The front of a small robot's head needs a part that ties its 22 g camera to a brow strip above, so that the camera does not shake as the robot walks. Both neighbours end in the same flat plane: measured from the lens centre, the camera has M2.5 threads 19 mm either side at 21.5 and 29.5 mm up, and the strip, which spans 51.5 to 81.5 mm up, has M2.5 threads 12 mm either side at 77.5 mm up. The lens barrel is 26 mm across and stands 4.5 mm out of that plane; 20 are made a year, for indoor use with falls of about 3 g.

With both neighbours in one plane, a flat plate does the job without a bend. It is laser-cut from 1.5 mm aluminium 5052-H32 and anodised. The load is tiny: 22 g at 3 g is under 1 N.

The plate is 45 mm wide and 96.5 mm high. Its top is level with the brow strip's, and its lower edge runs 15 mm under the lens centre.

The lens passes through a 26.4 mm hole, 0.2 mm clear all round, so the screws place the camera and the barrel carries nothing. The rim under the lens is only 1.8 mm high, which is enough because nothing is fixed there. The barrel still stands 3 mm proud of the plate, so the plate does not shield it from a blow.

Six 2.7 mm holes take the M2.5 screws, four into the camera and two into the strip.

The part in FreeCAD (millimetres):

```python
"""Face plate, seen from the front with y up. The origin is on its centre line, 39.5 mm below the lens centre, in the rear face."""

import FreeCAD as App
import Part
from FreeCAD import Vector

COVER = 1.5
M25_CLEAR = 2.7
FACE_Z = (24.5, 121)
BROW_SCREW = (12, 117)
FACE_HALF, LENS_D = 22.5, 26
LENS_Z, CAMERA_SCREWS = 39.5, (19, (61, 69))


def pairs(x, ys):
    return [(s * x, y) for y in ys for s in (1, -1)]


def circles(d, points):
    return [Part.makeCylinder(d / 2, COVER + 2, Vector(x, y, -1)) for x, y in points]


def make_face_plate():
    plate = Part.makeBox(2 * FACE_HALF, FACE_Z[1] - FACE_Z[0], COVER, Vector(-FACE_HALF, FACE_Z[0], 0))
    plate = plate.makeFillet(2, [e for e in plate.Edges if e.BoundBox.ZLength > COVER / 2])
    holes = circles(LENS_D + 0.4, [(0, LENS_Z)])
    holes += circles(M25_CLEAR, pairs(*CAMERA_SCREWS) + pairs(BROW_SCREW[0], BROW_SCREW[1:]))
    return plate.cut(holes)


result = make_face_plate()
Part.show(result)
```
